This closes a two-pole 63 A, 440 V switch module from above. Datum: middle of the drive shaft, along y in the seam, z=0. The case below is 63 x 45 mm, with 13 mm chambers at y=0 and ±14.5.

The shaft's 6.7 mm journals at |y|=20.1 to 22.5 push up with 104 N in all. Its paddle, 12.5 wide and 4.5 thick, reaches 17.75 mm and leans 28° each way. Driving pegs sweep over it within |y|=6.3, down to z=12.2; a plate passes at z=21.6. Cranks turn in the outer chambers on a 10 mm shaft.

Four terminals, 9 x 12, top z=-2, at x=±22.5, y=±14.5, must be held down; their 7 mm screw heads are driven from above. Conductors enter from the ends at z=-11, through mouths in the case 7.6 mm wide and open at the top, and arcs burn near |x|=10. Case bosses for 2.9 mm screws: x=±22.5, y=0, top z=-3. Dowel holes, 2.6 mm: |x|=29.5, |y|=7.25. We make 100,000 a year.

Arc heat, live parts and a steady 104 N on the bearings point to flame-retardant glass-filled nylon, injection moulded with a single pull.

The lid is 57.5 x 45 x 9 mm with a 2 mm roof. Four tubes of 7.4 mm bore lead the screwdriver to the terminal screws. Their lower ends reach z=-2 and clamp the terminals. Two like tubes in the middle row are wells for the lid's own screws, away from live metal.

A trough with sloping ends lets the paddle lean either way, between shroud walls that rise to 20.8 mm, 0.8 mm below the passing plate. Arches clear the shaft above the two outer cranks and are cored from above to keep walls even.

Shields 1.8 mm thick hang at |x|=15 down to z=-16. They stop the conductor's end and stand between it and the arc. Short aprons cover the terminals above the conductors.

Two dowels line up the halves of the 7 mm bearings.

CAD program (CadQuery, mm):

```python
"""Lid."""

from math import radians, tan
import cadquery as cq

DRAFT = 0.5
PLAY = 0.15
EDGE_R = 0.5
POLE = 14.5
CHAMBER_W = 13
CASE_W = 45
FLANGE_W = 50
LID_L, LID_H, LID_T, ACCESS_D = 57.5, 9, 2, 7.4
EAR_X, EAR_Y, EAR_D, EAR_HOLE, DOWEL_D = 29.5, POLE / 2, 6, 2.5, 2.6
SHROUD_L, SHROUD_W, SHROUD_H, LEDGE_H, TROUGH_L, TROUGH_SLOPE = 31, 17.2, 20.8, 11, 19.6, 35
POCKET_L, POCKET_W, POCKET_Z, ARCH_R = 15, 3.4, 6, 8
BEARING_D = 7
SHAFT_D = 10
SHIELD_X = 15
SHIELD_T = 1.8
SHIELD_Z = -16
MOUTH_W = 7.6
APRON_Z = -6.5
TERMINAL_X = 22.5
TERMINAL_TOP = -2
TERMINAL_L = 9
LID_SCREW_Z = -1
LID_HOLE = 3.2
STRIP_END = TERMINAL_X + TERMINAL_L / 2
SEATS_L = 2 * STRIP_END + 0.6
APRON_T = (LID_L - SEATS_L) / 2


def mirrored(x, y):
    """A point and its mirror images about both axes."""
    return sorted({(i * x, j * y) for i in (1, -1) for j in (1, -1)})


MIDDLE = [(0, 0)]
POLES = mirrored(0, POLE)
TERMINALS, LID_SCREWS = mirrored(TERMINAL_X, POLE), mirrored(TERMINAL_X, 0)
EARS = [(-EAR_X, -EAR_Y), (EAR_X, EAR_Y)]


def lean(height, draft=DRAFT):
    """How far a drafted face leans over its height."""
    return abs(height) * tan(radians(draft))


def block(length, width, z0, z1, at=MIDDLE, r=0):
    """Drafted rectangular pads or pockets."""
    plan = cq.Sketch().push(at).rect(length, width)
    if r:
        plan = plan.reset().vertices().fillet(r)
    return cq.Workplane("XY", origin=(0, 0, z0)).placeSketch(plan).extrude(z1 - z0, taper=DRAFT)


def boss(d, z0, z1, at=MIDDLE):
    """Drafted round bosses or holes."""
    return cq.Workplane("XY", origin=(0, 0, z0)).pushPoints(at).circle(d / 2).extrude(z1 - z0, taper=DRAFT)


def bearings():
    """The shaft runs on its two end journals; its 10 mm body clears the partitions."""
    journal = cq.Workplane("XZ").circle(BEARING_D / 2).extrude(FLANGE_W / 2, both=True)
    baffle = cq.Workplane("XZ").circle(SHAFT_D / 2 + 2 * PLAY).extrude(POLE, both=True)
    return journal.union(baffle)


roof = LID_H - LID_T
dowels = [(x, -y) for x, y in EARS]

# it passes over the paddle in either position
half = [(TROUGH_L / 2 + lean(z - roof, TROUGH_SLOPE), z) for z in (roof, LEDGE_H)]
half += [(SHROUD_L, LEDGE_H), (SHROUD_L, SHROUD_H + 1)]
trough = (
    cq.Workplane("XZ")
    .polyline(half + [(-x, z) for x, z in reversed(half)])
    .close()
    .extrude(SHROUD_W, both=True)
    .intersect(block(SHROUD_L + 1, CHAMBER_W + 2 * lean(SHROUD_H + 1 - 2 * roof), SHROUD_H + 1, roof))
)

# the shroud beside the paddle
end = [(SHROUD_L / 2 - 2.5, SHROUD_H - 2.5), (SHROUD_L / 2 - 0.2, LID_H + 5), (SHROUD_L / 2, LID_H)]
shroud = (
    cq.Workplane("XZ")
    .polyline(end + [(-x, z) for x, z in reversed(end)])
    .threePointArc((0, SHROUD_H), end[0])
    .close()
    .extrude(SHROUD_W, both=True)
    .intersect(block(LID_L, SHROUD_W, LID_H, SHROUD_H + 1))
)

lid = (
    block(LID_L, CASE_W, 0, LID_H, r=2.2)
    .faces(">Z")
    .edges()
    .fillet(EDGE_R)
    .union(shroud)
    .cut(block(SEATS_L, CHAMBER_W, 0, roof, POLES + MIDDLE, r=0.8))
    .cut(trough)
)

# Tubes that lead the screwdriver and clamp the terminals on their seats; the middle two are wells for the lid's screws
lid = (
    lid.union(boss(ACCESS_D + 3.2, roof, TERMINAL_TOP, TERMINALS))
    .cut(boss(ACCESS_D + 2 * lean(LID_H), LID_H, TERMINAL_TOP, TERMINALS))
    .union(boss(ACCESS_D + 3.2, roof, LID_SCREW_Z - LID_T, LID_SCREWS))
    .cut(boss(ACCESS_D + 2 * lean(LID_H), LID_H, LID_SCREW_Z, LID_SCREWS))
    .cut(boss(LID_HOLE, LID_SCREW_Z - LID_T, LID_SCREW_Z, LID_SCREWS))
)

# An apron covers each terminal above its tunnel; a shield behind it stops the conductor and keeps the arc off it
lid = (
    lid.union(block(APRON_T, MOUTH_W - 2 * PLAY, 0, APRON_Z, mirrored((LID_L - APRON_T) / 2, POLE)))
    .union(block(SHIELD_T + 2 * lean(roof), POLE, roof, 0, mirrored(SHIELD_X, POLE)))
    .union(block(SHIELD_T, CHAMBER_W - 0.4, 0, SHIELD_Z, mirrored(SHIELD_X, POLE)))
)

# An arch over each crank, cored from above
lid = lid.union(block(POCKET_L + 2.6, POLE, roof, POCKET_Z - 1.3, POLES))
arch = cq.Workplane("XZ").circle(ARCH_R - 1.3).extrude((CHAMBER_W - 0.4) / 2, both=True)
pocket = (
    cq.Workplane("XZ")
    .center(0, LID_H)
    .rect(POCKET_L, 2 * (LID_H - POCKET_Z))
    .extrude(POCKET_W / 2, both=True)
    .cut(cq.Workplane("XZ").circle(ARCH_R).extrude(POCKET_W, both=True))
)
for _, y in POLES:
    lid = lid.cut(arch.translate((0, y, 0)))
    for side in (-1, 1):
        lid = lid.cut(pocket.translate((0, y + side * (POCKET_W / 2 + 0.7), 0)))

lid = (
    lid.union(boss(EAR_D, 0, LID_H, EARS))
    .cut(boss(EAR_HOLE, LID_H, 0, EARS))
    .union(boss(4.4, 0, LID_H - 3, dowels))
    .union(boss(DOWEL_D - 0.1, 0, -3, dowels))  # they line up the halves of the bearings
    .cut(bearings())
)

result = lid
```
